This adapter joins a survey antenna to the top of a mast. Below it is the mast's flat end, 15.9 mm square, with an M8 thread usable to 20 mm deep in its middle. Above it is the antenna: a 5/8-11 UNC thread 21 mm deep, in a flat seat 46 mm across. Both threads are cut in aluminium.

The antenna weighs 0.43 kg and rises 78 mm above its seat. Something may knock its top sideways with 50 N. It must sit square on the mast, since any lean shifts the measured position, and it must come off and go back with an ordinary spanner while the mast stays in place. Rain and fertiliser spray reach the adapter all year. 20 a year, one on each machine.

A spanner has to hold the adapter between two threads, so hexagon bar is the natural stock: 22.2 mm (7/8 in) across flats, 304 stainless steel for the spray. It is sawn off and both ends are turned and threaded on the lathe. Wet aluminium corrodes against stainless steel, and the threads could seize. So the M8 end goes in with medium-strength threadlocker, which keeps the water out and still lets go to a spanner, and the upper thread is greased.

The hexagon stays 14 mm high, room for a spanner between mast and antenna. Its two faces are the square seats; the lower one covers nearly all of the mast's end. The upper thread is 19 mm long in a hole of 21, the lower one 16 mm in 20, so both seat on their faces before they bottom. A run-out groove beside each face lets the threads screw fully home.

The knock gives 50 × (78 + 14) = 4.6 N m at the mast. With the face 7.9 mm from the centre to its edge, that pulls on the M8 end with 580 N, or 19 MPa in its 6.2 mm groove. This holds only if the stud is tightened well; a loose one would bend in that groove.

CAD program (CadQuery, mm):

```python
"""Antenna stud."""

import math
import cadquery as cq

STUD_AF = 22.225
STUD_HEX = 14
STUD_D = 15.875
STUD_L = 19
STUD_FOOT = 16


def hexagon(across_flats, start, end):
    return (
        cq.Workplane("XY", origin=(0, 0, start))
        .polygon(6, across_flats / math.cos(math.pi / 6))
        .extrude(end - start)
    )


def turned(profile):
    """Revolves an outline of (diameter, z) corners about z."""
    return (
        cq.Workplane("XZ")
        .polyline([(d / 2, z) for d, z in profile])
        .close()
        .revolve(360, (0, 0, 0), (0, 1, 0))
    )


STUD_UPPER = [(STUD_D, STUD_HEX + STUD_L - 1.5), (STUD_D - 3, STUD_HEX + STUD_L)]
STUD_LOWER = [(6.4, -STUD_FOOT), (8, 0.8 - STUD_FOOT)]
STUD_RELIEFS = ((12.6, 4), (6.2, 2.5))  # diameter and width, above and below the hexagon


def make_antenna_stud():
    (upper_d, upper_w), (lower_d, lower_w) = STUD_RELIEFS
    stud = turned([
        (0, -STUD_FOOT),
        *STUD_LOWER,
        (8, -lower_w),
        (lower_d, -lower_w),
        (lower_d, 0),
        (upper_d, 0),
        (upper_d, STUD_HEX + upper_w),
        (STUD_D, STUD_HEX + upper_w),
        *STUD_UPPER,
        (0, STUD_HEX + STUD_L),
    ])
    return stud.union(hexagon(STUD_AF, 0, STUD_HEX))


result = make_antenna_stud()
```
